- Last filter for the exhaust of a 1,200 W brushed vacuum motor, behind the side vents of a dock.
- Datum: middle of the vent field, on the wall's inside.
- Vents: nine slots, 46 long and 2.8 high, 5.5 apart, so a field of 46 × 46.8.
- The wall is flat to 14 mm behind the datum, then curves inward with a 46.5 mm radius.
- Nearest obstacle: a round screw tower, 16 in diameter, centred 33 behind the datum and 19.7 in from the flat wall.
- Air is warm and carries carbon dust from the brushes.
- One on each side of the dock: 120,000 a year.

The filter has to cover every slot, follow the start of a curved corner and let a lot of air through. Open-celled foam does all three, and it is die-cut flat from sheet.

The blank is 54 × 57.5 mm with 3 mm corners. It overlaps the slot field by 5.3 mm above and below, which leaves a border to glue. Lengthwise I set it 1 mm forward, with 5 mm of lap in front and 3 behind, to keep it off the tighter part of the corner. The rear 12 mm bends by about 1.5 mm, which soft foam takes without forming.

At 8 mm thick its bent end still stays some 5 mm clear of the screw tower. The same flat blank serves both sides.

The model, in CadQuery:

```python
"""Exhaust filter. Drawn flat, though its rear end bends into the corner.

The origin is the blank's own middle on the wall's inside, 1 forward of the datum; x runs to the rear, z away from the wall.
"""

import cadquery as cq

VENTS = 9
VENT_L = 46
VENT_PITCH = 5.5

foam = (
    cq.Workplane("XY")
    .rect(VENT_L + 8, VENTS * VENT_PITCH + 8)
    .extrude(8)
    .edges("|Z")
    .fillet(3)
)

result = foam
```
